The top of a guard over an endless padded chain, which runs round two upright sprockets. From the guard's middle, the sprocket axes lie at x = -302.8 and 306.8 mm, and the first can move 10 mm outward in its slots as the chain is tensioned. The pads sweep a radius of 89 mm round each axis. Along the side at -y their faces, 88 mm from the axes' line, grip a cable, and the guard must stay 20 mm or more behind them. Four M5 spacers stand at x = -133 and 252, y = ±35 mm. A tensioning nut at x = -168 must be reached from above. A 2 mm side wall is welded underneath. Left and right units need 300 a year in total.

Hands and twigs must stay out of the chain, yet one side has to remain open for the cable. The plate therefore follows the pads round the back and both ends at a radius of 95 mm. Inside a 2 mm side wall that leaves about 4 mm to the pads. The end arcs are centred at ±306.8 mm, which gives the moving sprocket 4 mm more. The first 8 mm of its travel would use all of that up, and the last 2 mm would push the pads into the wall, so a worn chain has to be replaced before the sprocket has moved 8 mm.

On the cable's side the edge is straight, 58 mm from the middle line and so 30 mm behind the pad faces. Near each end it slants out to meet the arc, which runs 15 degrees past the end of the oval.

It is laser-cut from 2 mm DC01, stiff enough once the wall is welded on. Its only openings are the four screw holes. A 22 x 64 mm slot over the tensioning nut would let in a spanner, but fingers too, and they could reach the chain about 70 mm down and 20 mm to the side. A second slot 68 mm further along would lie over the turning sprocket's teeth, 75 mm down. A lid over such slots would need two of the guard's four screws undone each time, and would be one more piece to leave off. So to tension the chain, the drives are switched off, all four M5 screws are undone and the guard is lifted off, which opens the nut from above. The guard goes back on before the chain runs. The holes are symmetrical about the middle line, so the same plate turned over fits the opposite unit.

The model, in build123d:

```python
"""Hood top."""

import math
from functools import cache
from build123d import *

SIDES = ENDS = (-1, 1)  # near, far; front, rear
DOWN = (Align.CENTER, Align.CENTER, Align.MAX)
CLEAR = {3: 3.4, 4: 4.5, 5: 5.5, 6: 6.6, 8: 9, 10: 11, 12: 13}
DECK_L = 1260
MID_X = -140
CHAIN_P = 19.05
CHAIN_TEETH = 20
CHAIN_LINKS = 84
CHAIN_HALF = (CHAIN_LINKS - CHAIN_TEETH) / 4 * CHAIN_P
HOOD_R = 95
HOOD_T = 2
HOOD_X, HOOD_HALF = MID_X - 2, CHAIN_HALF + 2  # leaves the sprocket at -x 8 mm to move outward
HOOD_WRAP, HOOD_INNER, HOOD_TAPER = 105, 58, 8
HOOD_SCREWS_X, HOOD_SCREW_Y = (-275, 110), 35


def polar(r, degrees, centre=(0, 0)):
    return centre[0] + r * math.cos(math.radians(degrees)), centre[1] + r * math.sin(math.radians(degrees))


def holes(d, points, plane=Plane.XY, depth=None):
    """Holes through all, or from the plane down to a depth."""
    with Locations(*[plane.location * Pos(p) for p in points]):
        Cylinder(d / 2, depth or 2 * DECK_L, align=DOWN if depth else Align.CENTER, mode=Mode.SUBTRACT)


HOOD_SCREWS = [(x, s * HOOD_SCREW_Y) for x in HOOD_SCREWS_X for s in SIDES]


@cache
def make_hood_top():
    """Its open side is at -y; the near one is turned over."""
    tip = polar(HOOD_R, 90 - HOOD_WRAP, (HOOD_HALF, 0))
    with BuildPart() as part:
        with BuildSketch():
            with BuildLine():
                Line((0, -HOOD_INNER), (HOOD_HALF - HOOD_TAPER, -HOOD_INNER))
                Line((HOOD_HALF - HOOD_TAPER, -HOOD_INNER), tip)
                RadiusArc(tip, (HOOD_HALF, HOOD_R), -HOOD_R)
                Line((HOOD_HALF, HOOD_R), (0, HOOD_R))
                mirror(about=Plane.YZ)
            make_face()  # closed over the tensioning nut: the hood is lifted off to reach it
        extrude(amount=HOOD_T / 2, both=True)
        holes(CLEAR[5], [(x - HOOD_X, y) for x, y in HOOD_SCREWS])
    return part.part


result = make_hood_top()
```
